When the head reaches the right end of its beam, a vane on its back must drop into an optical sensor that stands on top of the beam. This note covers that vane.

Its mounting face is the rear of the head's back plate, with two M3 threads 8 mm apart on a level line. Taking that face and line as the datum, the beam's top is 30 mm lower. The sensor is 13 mm deep and 12 mm high, and its slot's middle is 24.5 mm behind the face. The slot is 5 mm wide and runs along the travel; its floor is 4 mm above the beam.

The head passes at up to 800 mm/s. In a runaway it can go 7 mm beyond the point where the vane is centred, and the sensor must stay blocked. One per machine, 200 a year.

The vane has to climb over the sensor's front wall and come down into its slot, which takes two bends in a 1 mm strip. It is laser-cut DC01, zinc plated; nothing loads it but its own weight.

A 20 mm upright lies against the back plate, with two 3.4 mm holes. From its foot an arm runs rearward, its underside 15 mm below the screws. The sensor's top is 18 mm below them, so the arm clears it by 3 mm.

The end then turns down on the slot's middle, to 6 mm above the beam. That leaves 2 mm over the slot's floor and 2 mm on each side.

At 15 mm wide it covers 7.5 mm each way from centre, just more than the 7 mm overshoot.

CAD program (build123d, mm):

```python
"""X flag. Reaches from the back plate over the beam and down into the sensor."""

import math
from build123d import *

CLEAR = {3: 3.4, 4: 4.5, 5: 5.5, 6: 6.6}
SHEET, BEND_R = 1.5, 1.5  # defaults of bent(); the vane gives its own thickness and radius of 1
COLUMN_TOP = 506
X_SENSOR_Y = 397.5
FLAG_T = 1
FLAG_L = 16
FLAG_TIP = 6
FLAG_SCREW = 4
HEAD_Y, HEAD_Z = 363, 360
BACK_T = 10
X_FLAG_Z = 176
HIGH = (Align.CENTER, Align.CENTER, Align.MAX)
CUT = Mode.SUBTRACT
FACING = {"+z": (0, 0, 0), "-z": (180, 0, 0), "+x": (0, 90, 0), "-x": (0, -90, 0), "+y": (-90, 0, 0), "-y": (90, 0, 0)}


def both(value):
    return (-value, value)


def grid(us, vs):
    return [(u, v) for u in us for v in vs]


def on(face, level, points):
    """Places on the face that looks that way, with z out of it; the points give the other two coordinates."""
    k = "xyz".index(face[1])
    return [Location((*p[:k], level, *p[k:]), FACING[face]) for p in points]


def drill(places, d, depth):
    with Locations(*places):
        Cylinder(d / 2, depth, align=HIGH, mode=CUT)


def outline(points):
    """A face through corners (u, v) or (u, v, radius)."""
    corners, edges, ends = [Vector(*p[:2]) for p in points], [], []
    for k, (corner, point) in enumerate(zip(corners, points)):
        back, ahead = (corners[k - 1] - corner).normalized(), (corners[(k + 1) % len(corners)] - corner).normalized()
        radius, half = (point[2] if len(point) > 2 else 0), math.acos(max(-1, min(1, back.dot(ahead)))) / 2
        reach = radius / math.tan(half) if radius else 0
        ends.append((corner + back * reach, corner + ahead * reach))
        if radius:
            middle = corner + (back + ahead).normalized() * (radius / math.sin(half) - radius)
            edges.append(Edge.make_three_point_arc(ends[-1][0], middle, ends[-1][1]))
    edges += [Edge.make_line(a[1], b[0]) for a, b in zip(ends, ends[1:] + ends[:1]) if (a[1] - b[0]).length > 1e-6]
    face = Face(Wire.combine(edges)[0])
    return face if face.normal_at().Z > 0 else -face


def beside(points, gap):
    """The line that runs at this gap to the left of a line of corners."""
    ways = [(Vector(*b) - Vector(*a)).normalized() for a, b in zip(points, points[1:])]
    normals = [Vector(-w.Y, w.X) for w in ways]
    mitres = [(a + b) / (1 + a.dot(b)) for a, b in zip(normals[:1] + normals, normals + normals[-1:])]
    return [(u + gap * m.X, v + gap * m.Y) for (u, v), m in zip(points, mitres)]


def bent(points, t=SHEET, radius=BEND_R):
    """The section of a bent strip: the points follow one face, and the metal lies to their left."""
    lefts = [(b[0] - a[0]) * (c[1] - b[1]) > (b[1] - a[1]) * (c[0] - b[0]) for a, b, c in zip(points, points[1:], points[2:])]
    near = [(*p, r) for p, r in zip(points, [0, *(radius + t * left for left in lefts), 0])]
    far = [(*p, r) for p, r in zip(beside(points, t), [0, *(radius + t * (not left) for left in lefts), 0])]
    return outline(near + far[::-1])


X_FLAG_REACH = X_SENSOR_Y - HEAD_Y - BACK_T - FLAG_T / 2
X_FLAG_SECTION = [(0, 5), (0, -15), (X_FLAG_REACH, -15), (X_FLAG_REACH, COLUMN_TOP + FLAG_TIP - HEAD_Z - X_FLAG_Z)]

with BuildPart() as flag:
    extrude(Plane.YZ * bent(X_FLAG_SECTION, FLAG_T, FLAG_T), amount=FLAG_L / 2 - 0.5, both=True)
    drill(on("+y", FLAG_T, grid(both(FLAG_SCREW), [0])), CLEAR[3], FLAG_T)

result = flag.part
```
